The hot tube of a roofing welder's nozzle is closed at its far end, and the air turns off through a side opening just before it; this part is the closure. The tube is stainless steel, 60 mm outside with a 1.5 mm wall, cut square. The joint must be permanent and airtight, with air at up to 650 °C and 0.03 bar inside. The machine heats up and cools down several times a day, and the end of the tube is what gets knocked when the tool is swung up and down. With the tool lowered, the tube points 36 degrees downward and its rim is 46 mm above the roof, so the closure may extend at most 50 mm beyond the tube. We need 300 of them in a year.

A flat disc would close the tube, but held all round by its weld it has little freedom to expand and tends to buckle with each heating. A dome can move a little and also sheds knocks, so I make a rounded cap 40 mm long.

Its section is two arcs: one of 42.8 mm inside radius starts in line with the tube, then a 17 mm nose closes it. The widest place is the rim, so the cap comes straight off a mandrel. That suits metal spinning from a round blank, which at 300 a year needs one simple former and no press tool.

The material is 304 stainless, like the tube, 1.52 mm thick. The rim matches the tube's 60 mm outside and almost exactly its wall, so the two butt together and the weld melts equal edges. The pressure is negligible: 0.03 bar on a 57 mm bore is less than 8 N.

The part in FreeCAD (millimetres):

```python
"""Nozzle cap."""

import math

import FreeCAD as App
import Part
from FreeCAD import Vector

THIN = 1.52
TUBE_D = 60
CAP_L = 40
CAP_TIP = 17  # inside radius of the nose; a wider arc leads to it


def cap_line(off):
    """The nose's section, off outside its mandrel, from the rim to the tip."""
    r, run = TUBE_D / 2 - THIN, CAP_L - THIN - CAP_TIP
    wide = (run ** 2 + r ** 2 - CAP_TIP ** 2) / (2 * (r - CAP_TIP))
    turn = math.atan2(run, wide - r)  # angle at which the two arcs join

    def on_wide(a):
        return Vector(r - wide + (wide + off) * math.cos(a), 0, (wide + off) * math.sin(a))

    def on_tip(a):
        return Vector((CAP_TIP + off) * math.cos(a), 0, run + (CAP_TIP + off) * math.sin(a))

    return [
        Vector(r + off, 0, 0),
        on_wide(turn / 2),
        on_tip(turn),
        on_tip((turn + math.pi / 2) / 2),
        Vector(0, 0, run + CAP_TIP + off),
    ]


inside, outside = cap_line(0), cap_line(THIN)

section = Part.Wire([
    Part.Arc(inside[0], inside[1], inside[2]).toShape(),
    Part.Arc(inside[2], inside[3], inside[4]).toShape(),
    Part.LineSegment(inside[4], outside[4]).toShape(),
    Part.Arc(outside[4], outside[3], outside[2]).toShape(),
    Part.Arc(outside[2], outside[1], outside[0]).toShape(),
    Part.LineSegment(outside[0], inside[0]).toShape(),
])

result = Part.Face(section).revolve(Vector(0, 0, 0), Vector(0, 0, 1), 360)
Part.show(result)
```
